Each side of a robot's wrist has a domed cover over belts and wiring, and its joint must keep out metal dust. The flat face under it runs from 58 mm in front of the wrist axis to 204 mm behind, 126 mm high in front and 102 mm behind before its corners are rounded to 60 and 40 mm radius, with gently bowed long sides. The cover's rim is under 5 mm wide, with an 11 mm lug at each M3 screw. Along and across from the axis, the screws stand at (−51, 0), (34, ±51), (93, ±49) and (193, 0) mm. On one side a round drive unit, 93 mm across, stands out of the face on the axis. Two covers an arm make 300 joints a year.

The rim is too narrow for a groove and cord, so a flat gasket follows it: a strip 5 mm wide along the face's outline, with an 11 mm lug at each screw.

It is cut from 1 mm nitrile sheet, which resists grease and is pressed to about 0.85 mm. The 3.4 mm screw holes keep the limp strip in position while the cover goes on.

Only one side has the drive unit, but both gaskets are cut to clear it, with a circle of 94.5 mm. That trims just the front lug, and leaves 2 mm of rubber beside its hole. The outline is the same above and below the centre line, so one shape, turned over, fits both sides, and there is one tool and one stock item.

The part in build123d (millimetres):

```python
"""Cover gasket."""

import math
from typing import NamedTuple
from build123d import *

class Holes(NamedTuple):
    """Round cuts, from `above` over a face to `depth` under it. kind: drill, tap, ream, flat (spot face, counterbore) or seat (H7, with a lead-in).
    taper: the width and depth of a lead-in that isn't the usual one."""
    face: Plane
    kind: str
    d: float
    depth: float = 0
    spots: tuple = ((0, 0),)
    above: float = 0
    through: bool = False
    taper: tuple = ()


class Reducer(NamedTuple):
    """A reducer with its own output bearing: output face at z = 0, input toward +z. Screw rings are (circle, count, thread, first angle).
    cranks: the circle and the clear size of the three crank bores, through which grease passes a cycloidal unit."""
    output: float
    length: float
    pilot: float
    case: tuple
    flange_d: float
    flange: tuple
    case_ring: tuple
    output_ring: tuple
    cranks: tuple = ()


DOWN = (0, 0, -1)


def facing(way, x=0, y=0, z=0):
    """The plane through a point that looks that way."""
    return Plane((x, y, z), x_dir=(0, 1, 0) if way[0] else (1, 0, 0), z_dir=way)


CLEARANCE = {3: 3.4, 4: 4.5, 5: 5.5, 6: 6.6, 8: 9, 10: 11}
GASKET_T = 1
WAVE_20 = Reducer(56, 25, 72, (2, 36), 93, (26, 36), (82, 8, 5, 22.5), (44, 8, 5, 22.5))
CHEEK = [(-58, 63, 60), (85, 60, 600), (204, 51, 40)]  # corners of half the outline: x, height, radius
CHEEK_SCREWS = ((-51, 0), (34, 51), (93, 49), (193, 0), (93, -49), (34, -51))
COVER_BOSS = 11
COVER_RELIEFS = [Holes(facing(DOWN), "flat", WAVE_20.flange_d + 1.5, 19), Holes(facing(DOWN, z=34.5), "flat", 33, above=2)]  # recesses in the cover: the first, round the drive unit, has the diameter of the gasket's circle; the second lies over the screws of the unit's pulley


def rounded_polygon(points):
    """In a sketch: a polygon whose corners (x, y, radius) are filleted."""
    corners = [p[:2] for p in points]
    clockwise = sum((b[0] - a[0]) * (b[1] + a[1]) for a, b in zip(corners, corners[1:] + corners[:1])) > 0
    shape = Face(Wire.make_polygon(corners[::-1] if clockwise else corners))
    for x, y, radius in (p for p in points if len(p) == 3):
        shape = shape.fillet_2d(radius, [shape.vertices().sort_by_distance((x, y, 0))[0]])
    add(shape)


def cheek_outline(inset=0, back=None):
    (x0, h0, r0), (x1, h1, r1), (x2, h2, r2) = CHEEK
    half = [(x0 + inset, h0 - inset, r0 - inset), (x1, h1 - inset, r1), (x2 - (inset if back is None else back), h2 - inset, r2 - inset)]
    return half + [(x, -h, r) for x, h, r in half[::-1]]


def cover_bosses():
    """A lug from the wall to each cover screw."""
    with BuildSketch(mode=Mode.PRIVATE) as lugs:
        for x, y in CHEEK_SCREWS:
            with Locations((x, y + math.copysign(8, y)) if y else (x + math.copysign(8, x), 0)):
                SlotCenterToCenter(16, COVER_BOSS, rotation=90 * bool(y))
    return lugs.sketch


with BuildSketch() as opening:
    rounded_polygon(cheek_outline(5))
    add(cover_bosses(), mode=Mode.SUBTRACT)
with BuildPart() as gasket:
    with BuildSketch():
        rounded_polygon(cheek_outline())
        add(opening.sketch, mode=Mode.SUBTRACT)
        Circle(COVER_RELIEFS[0].d / 2, mode=Mode.SUBTRACT)
        with Locations(*CHEEK_SCREWS):
            Circle(CLEARANCE[3] / 2, mode=Mode.SUBTRACT)
    extrude(amount=GASKET_T)

result = gasket.part
```
